Beside the driven wheel of a driverless stacker runs a swivel castor, one on each side. This part carries the castor in the welded chassis.

Take as datum the upright corner where a lengthwise web meets the chassis's rear wall. Both are steel and offer their faces for support.

- The castor's centre is 91 mm out from the web and 92.5 mm forward of the wall.
- Its flange is 102 x 82 mm and 6 mm thick, with four holes for M8 x 20 screws at 80 mm across and 60 mm fore and aft. It bolts on from below, with no access to the upper side.
- The castor is rated at 300 kg, and its wheel trails the swivel by 34 mm in any direction.
- The chassis is built 300 times a year, with a left and a right castor.

With no access from above, the screws need threads in the part itself. An M8 x 20 screw through a 6 mm flange reaches 14 mm in, so 15.88 mm plate takes the whole thread.

That thickness is also ample for strength. With the wheel trailing outward, the lever from the web is 91 + 34 = 125 mm. Then 2,943 N x 125 mm on a 144 mm long edge gives 61 MPa, even if the rear wall helps nothing.

The plate is 150 x 144 mm. It is welded along web and wall and reaches 8 mm past the flange outward and 11 mm forward, so the flange is fully backed. The free corner has a 14 mm radius.

It is laser-cut from S355 and tapped right through. Being flat with through threads, it turns over to serve the other side, so one drawing covers both.

CAD program (build123d, mm):

```python
"""Castor plate, as it lies on the right side.

x runs outward from the truck's middle, y rearward from its front, z up from half the plate's thickness.
The corner of web and wall is at x = 189.94, y = 210.47.
"""

from functools import cache
from build123d import *

PL5 = 7.94
PL6 = 9.53
PL10 = 15.88
MAST_Y = 220
WALL_Y = MAST_Y - PL6
WEB_X = 182
CASTOR = (281, 118)
CASTOR_PITCH = (80, 60)
UP = (0, 0, 1)
SIDES = (-1, 1)


def outline(plane, points):
    """A closed sketch through (u, v) or (u, v, corner radius)."""
    if sum(a[0] * b[1] - b[0] * a[1] for a, b in zip(points, points[1:] + points[:1])) < 0:
        points = points[::-1]
    with BuildSketch(plane) as sketch:
        Polygon(*[p[:2] for p in points], align=None)
        for u, v, *r in points:
            if r and r[0]:
                fillet(sketch.vertices().sort_by_distance((u, v, 0))[0], r[0])
    return sketch.sketch


def boss(d, points, along, length, mode=Mode.ADD):
    """Cylinders that start at the points."""
    add([Solid.make_cylinder(d / 2, length, Plane(p, z_dir=along)) for p in points], mode=mode)


def drill(d, points, along, depth, tip=False):
    boss(d, points, along, depth, Mode.SUBTRACT)
    if tip:
        add([Solid.make_cone(d / 2, 0, 0.3 * d, Plane(Vector(p) + Vector(along) * depth, z_dir=along)) for p in points], mode=Mode.SUBTRACT)


def grid(pitch, middle=(0, 0)):
    return sorted({(middle[0] + a * pitch[0] / 2, middle[1] + b * pitch[1] / 2) for a in SIDES for b in SIDES})


def level(points, z=0):
    return [(x, y, z) for x, y in points]


@cache
def make_castor_plate():
    with BuildPart() as part:
        extrude(outline(Plane.XY, [(WEB_X + PL5, 66), (340, 66, 14), (340, WALL_Y), (WEB_X + PL5, WALL_Y)]), PL10 / 2, both=True)
        drill(8, level(grid(CASTOR_PITCH, CASTOR), -PL10 / 2), UP, PL10)
    return part.part


result = make_castor_plate()
```
